To teach a robot a position, the operator brings a pointed rod on the tool axis down to a mark. Please design that rod. The datum is the underside of the foot that holds it.

- The foot has a Ø9.0 bore, 16 mm long, open at both ends.
- Above the bore, the robot's metal tool plate lies 19.4 mm from the datum. It can take the push when the tip touches down.
- The tip ends 77 to 96 mm below the datum and must show a 3 mm mark clearly.
- It survives a 20 N sideways knock at the tip, and it must not scratch workpieces.
- It may not drop out of the foot, even if its grip loosens with age.
- Indoor use, 3,000 a year.

The rod should give way before the workpiece does, so it is acetal, turned from bar. It is Ø9.525 and ends 86 mm below the foot. A 9 mm cone narrows to a flat Ø2 tip, small enough for a 3 mm mark but not sharp.

The stem is Ø9.09, a 0.09 mm press in the Ø9 bore. At 19.42 mm long it reaches the metal tool plate, so a push on the tip goes there and does not work the press fit loose.

Plastic press fits relax with time. A groove with a Ø7 root, 1.1 mm wide, starts just above the bore and takes a retaining clip, which stops the rod falling out.

A 20 N knock bends the stem most at the foot's underside: 20 × 86/74 = 23 MPa, about a third of what acetal bears. The groove lies beyond the bore, where the knock does not bend it.

The part in CadQuery (millimetres):

```python
"""Pointer."""

import cadquery as cq

TOOL_RECESS_DEPTH = 6
SHEET = 3.42
FOOT = 10
FOOT_PILOT = 6
POINTER_D = 9.525
POINTER_TIP = 99
POINTER_CONE = 9
POINTER_SEAT = 9
CLIP_ROOT = 7
CLIP_GROOVE = 1.1

POINTER_LENGTH, STEM, CLIP_Z = round(POINTER_TIP - SHEET - FOOT), FOOT + SHEET + TOOL_RECESS_DEPTH, FOOT + FOOT_PILOT


def pointer_profile():
    """z = 0 is the foot's underside. The stem is pressed through the foot and butts on the tool plate; a clip keeps it in."""
    rod, stem = POINTER_D / 2, POINTER_SEAT / 2 + 0.045
    return [
        (0, -POINTER_LENGTH),
        (1, -POINTER_LENGTH),
        (rod, POINTER_CONE - POINTER_LENGTH),
        (rod, -1),
        (stem, 0),
        (stem, STEM - 0.5),
        (stem - 0.5, STEM),
        (0, STEM),
    ]


def make_pointer():
    pointer = cq.Workplane("XZ").polyline(pointer_profile()).close().revolve(360, (0, 0), (0, 1))
    groove = (
        cq.Workplane("XY", origin=(0, 0, CLIP_Z))
        .circle((POINTER_D + 1) / 2)
        .circle(CLIP_ROOT / 2)
        .extrude(CLIP_GROOVE)
    )
    return pointer.cut(groove)


result = make_pointer()
```
